Inside a drone's seed spreader, a turning gate lies just above a gear train, and something has to keep the seed out of those gears. Measured from the spreader's underside, two seed chutes end 16.4 mm up and the gate's lower face is at 18.6 mm. The chutes open between radii of 26 and 45 mm, 38 degrees either side of the x axis. A 12 mm spindle turns in the middle, and an 18 mm boss presses down from above at 18.4 mm. Two 3 mm pegs stand at x = ±52.5. The gate's teeth begin at a radius of 48.7 mm and mesh with a pinion. The highest of the gears below ends at 16.2 mm. Grit and fertiliser are constant; 8,000 a year.

Only 2.2 mm is free between chutes and gate, so the floor is a 2 mm disc that leaves the gate 0.2 mm of running room. In PA6-GF30 it is stiff at that thickness and resists grit, but glass-filled nylon can warp, so its flatness has to be checked: a gear turns 0.2 mm below it, too.

Its two windows match the chutes, so seed drops straight through. The disc is 95.2 mm across and stops short of the gate's teeth, where grain could otherwise be carried into the mesh. Two ears reach out to the pegs, whose 3.15 mm holes keep the windows in line when the gate drags on the floor. The boss above traps it, so it needs no screws. A 12.6 mm hole clears the spindle. All openings are drafted, and the part leaves a plain two-part mould.

The part in FreeCAD (millimetres):

```python
"""Gate floor. Z = 0 is its own underside, 16.4 mm above the spreader's."""

import math

import FreeCAD as App
import Part
from FreeCAD import Vector

UP = Vector(0, 0, 1)
SIDES = (1, -1)
DRAFT = 1.0
WINDOW_IN = 25
WINDOW_OUT = 45
WINDOW_ANGLE = 38
GATE_FLOOR_T = 2
GATE_FLOOR_D = 95.2
FLOOR_PEG_X = 52.5
FLOOR_PEG_D = 3
SPINDLE_D = 12


def sin(degrees):
    return math.sin(math.radians(degrees))


def cos(degrees):
    return math.cos(math.radians(degrees))


def tan(degrees):
    return math.tan(math.radians(degrees))


def polar(radius, degrees):
    return radius * cos(degrees), radius * sin(degrees)


def oblong(length, width, radius, x=0, y=0):
    return [(x + a * length / 2, y + b * width / 2, radius) for a, b in ((1, 1), (-1, 1), (-1, -1), (1, -1))]


def outline(corners, inset=0, z=0):
    """The wire of an outline with rounded corners, drawn in by inset, at height z."""
    points, arcs = [Vector(x, y, z) for x, y, _ in corners], []
    for k, (point, (_, _, radius)) in enumerate(zip(points, corners)):
        before = (point - points[k - 1]).normalize()
        after = (points[(k + 1) % len(points)] - point).normalize()
        turn = math.atan2(before.cross(after).z, before.dot(after))
        inward = UP.cross(before + after).normalize()
        point = point + inward * (inset / math.cos(turn / 2))
        radius = radius - math.copysign(1, turn) * inset
        reach = radius * abs(math.tan(turn / 2))
        middle = point + inward * math.copysign(radius / math.cos(turn / 2) - radius, turn)
        arcs.append((point - before * reach, middle, point + after * reach))
    edges = []
    for k, arc in enumerate(arcs):
        edges += [Part.LineSegment(arcs[k - 1][2], arc[0]).toShape(), Part.Arc(*arc).toShape()]
    return Part.Wire(edges)


def drafted(corners, z0, z1, draft=DRAFT):
    """An outline that is full size at z0 and leans in from there."""
    return Part.makeLoft([outline(corners, 0, z0), outline(corners, (z1 - z0) * tan(draft), z1)], True, True)


def boss(at, along, d, length, draft=DRAFT):
    return Part.makeCone(d / 2, d / 2 - length * tan(draft), length, at, along)


def windows(z0, z1, draft=0):
    window = [
        (*polar(radius, s * a * WINDOW_ANGLE), 2 if abs(a) == 1 else blend)
        for radius, s, blend in ((WINDOW_OUT, 1, 20), (WINDOW_IN + 1, -1, 12))
        for a in (-1, -1 / 3, 1 / 3, 1)
    ]
    opening = drafted(window, z0, z1, draft)
    return [opening.rotated(Vector(0, 0, 0), UP, turn) for turn in (0, 180)]


floor = boss(Vector(0, 0, 0), UP, GATE_FLOOR_D, GATE_FLOOR_T)
floor = floor.fuse(drafted(oblong(2 * FLOOR_PEG_X + 10, 12, 3), 0, GATE_FLOOR_T)).removeSplitter()
for window in windows(0, GATE_FLOOR_T, draft=-DRAFT):
    floor = floor.cut(window)
for x, d in ((0, SPINDLE_D + 0.6), *[(s * FLOOR_PEG_X, FLOOR_PEG_D + 0.15) for s in SIDES]):
    floor = floor.cut(boss(Vector(x, 0, 0), UP, d, GATE_FLOOR_T, -DRAFT))

result = floor.removeSplitter()
Part.show(result)
```
